The switches on our air cylinder sense a ring magnet that travels with the piston. This part carries the magnet, and the front bumper too. Zero is the piston's flat front face; sizes run forward.

The rod's 7.97 mm spigot passes through, and its 12 mm shoulder presses on this part at 4.85 mm. The rod joint squeezes the stack hard against the piston. The magnet is brittle bonded ferrite, 31.5 x 21 x 4 mm, next to the piston. The bumper's back lies in the shoulder's plane; it is 22 mm across and 2.1 mm thick, with a bead 23.2 mm across and 0.8 mm high at its back, and must stand 0.8 mm proud.

At the end of the stroke the bumper meets the front cover with up to 2.5 kN. Air then enters from a 2 mm hole in the 32 mm bore, centred 2 mm behind the cover, and must get past. Round this hole the bore is widened to 33.1 mm.

Aluminium 6061-T6 doesn't shunt the magnet's field, and the shape is a simple turned one.

The stack is squeezed through a 20.85 mm hub, 4.15 mm long. The magnet is 4 mm thick, so it keeps 0.15 mm of play and no clamping force reaches the ferrite. A 2 mm flange in front traps it.

The flange is 29 mm across, which leaves 1.5 mm all round in the plain bore, and 2.05 mm where the air comes in from its hole. Its front has a recess 22 mm across and 1.3 mm deep, so the 2.1 mm bumper stands out by 0.8 mm. Behind a 0.4 mm lip the recess widens to 23.4 mm for the bead, and the bumper snaps in without glue. The bumper's force lands mostly over the hub and goes straight on into the piston.

CAD program (build123d, mm):

```python
"""Magnet holder. Its front face is z = 0, and z runs back to the piston's front face at 6.15"""

from build123d import *

EDGE = 0.3  # broken edges and lead-ins
SPIGOT_HOLE = 8
BUMPER_D = 22
RECESS_DEPTH = 1.3
UNDERCUT_D = 23.4
UNDERCUT_WIDTH = 0.9
RELIEF_D = 29  # the flange, small enough to let air past
RELIEF_LENGTH = 2
MAGNET_HOLE = 21
MAGNET_THICK = 4
MAGNET_PLAY = 0.15  # on the hub and along it, so that riveting can't crack it
HOLDER_LENGTH = RELIEF_LENGTH + MAGNET_THICK + MAGNET_PLAY
HUB_D = MAGNET_HOLE - MAGNET_PLAY


def outline(plane, *corners):
    with BuildSketch(plane) as sketch:
        with BuildLine():
            Polyline(*corners, close=True)
        make_face()
    return sketch.sketch


def half_section(*corners):
    """What is revolved about z, from (diameter, z) corners."""
    return outline(Plane.XZ, *[(d / 2, z) for d, z in corners])


def band(inside, outside, start, width):
    """The half section of a plain ring or groove."""
    return half_section((inside, start), (outside, start), (outside, start + width), (inside, start + width))


with BuildPart() as holder:
    revolve(half_section(
        (0, 0), (RELIEF_D - 2 * EDGE, 0), (RELIEF_D, EDGE), (RELIEF_D, RELIEF_LENGTH), (HUB_D, RELIEF_LENGTH),
        (HUB_D, HOLDER_LENGTH - EDGE), (HUB_D - 2 * EDGE, HOLDER_LENGTH), (0, HOLDER_LENGTH)), Axis.Z)
    # Recess for the bumper, and the bore for the spigot
    revolve(half_section(
        (0, 0), (BUMPER_D + EDGE, 0), (BUMPER_D, EDGE / 2), (BUMPER_D, RECESS_DEPTH), (SPIGOT_HOLE + 2 * EDGE, RECESS_DEPTH),
        (SPIGOT_HOLE, RECESS_DEPTH + EDGE), (SPIGOT_HOLE, HOLDER_LENGTH), (0, HOLDER_LENGTH)), Axis.Z, mode=Mode.SUBTRACT)
    revolve(band(0, UNDERCUT_D, RECESS_DEPTH - UNDERCUT_WIDTH, UNDERCUT_WIDTH), Axis.Z, mode=Mode.SUBTRACT)

result = holder.part
```
